A coloured plate finishes the front of a timer and covers the channel in which its range bars slide. Datum: the knob's axis and the floor of the case's recess.

- Recess 36.6 x 45.6 mm. In its middle stands a neck 9.6 mm in diameter.
- A 34 mm scale disc lies on the plate, with its back 1.0 mm above the recess floor.
- Two 3 mm lamps at (15.7, ±11.5) must be seen but not pushed out.
- A voltage tag, 8 x 6.4 mm, at (10, 19.1) must be readable.
- Two range grips, 1.8 mm square and 2.54 mm apart, centred at (10, -19.1), travel between x = 8.2 and 11.8 and reach 0.85 mm above the floor.
- It keeps fingers off a mains circuit; V-0; not removable.
- 100,000 a year.

The webs decide the process. Between a lamp hole and the plate's edge only 0.9 mm remains, too little for cutting from sheet with a steel-rule die. I mould the plate in ABS V0 and glue it into the case.

It measures 36.3 x 45.3 mm, 0.15 mm clear all round, and is 1 mm thick, so the disc lies flat on it. The centre hole is 10 mm, which leaves 0.2 mm round the neck.

Two windows, 5 mm square, sit at (10, ±19.1). The upper one shows the tag. The lower one leaves each grip 0.7 mm at both ends of its travel.

The lamp holes are 3.05 mm at the back and narrow to 2.5 mm at the front, so a 3 mm lamp enters but cannot pass. The same taper lets the hole leave the mould. Four shallow nicks, 2.4 mm wide, mark the upper and lower edges.

The model, in CadQuery:

```python
"""Face plate."""

import cadquery as cq

PLAY = 0.15
RECESS_W = 36.6
RECESS_H = 45.6
NECK_D = 9.6
PLATE_T = 1
WINDOW, WINDOW_X, WINDOW_Y = 5, 10, 19.1
NICK_PITCH, NICK_W, NICK_DEPTH = 10, 2.4, 0.2
LAMP_D, LAMP_X, LAMP_Y = 3.05, 15.7, 11.5


# Moulded, as its webs are too narrow for a steel-rule die
plate = (
    cq.Workplane("XY")
    .rect(RECESS_W - 2 * PLAY, RECESS_H - 2 * PLAY)
    .extrude(PLATE_T)
    .edges("|Z")
    .fillet(1.5)
)
openings = (
    cq.Workplane("XY")
    .circle(NECK_D / 2 + 0.2)
    .pushPoints([(WINDOW_X, WINDOW_Y), (WINDOW_X, -WINDOW_Y)])
    .rect(WINDOW, WINDOW)
    .extrude(PLATE_T)
)
nicks = (
    cq.Workplane("XY")
    .rarray(NICK_PITCH, RECESS_H, 2, 2)
    .rect(NICK_W, 2 * (PLAY + NICK_DEPTH))
    .extrude(PLATE_T)
)
lamps = (
    cq.Workplane("XY")
    .pushPoints([(LAMP_X, LAMP_Y), (LAMP_X, -LAMP_Y)])
    .circle(LAMP_D / 2)
    .extrude(PLATE_T, taper=15)
)

result = plate.cut(openings).cut(nicks).cut(lamps)
```
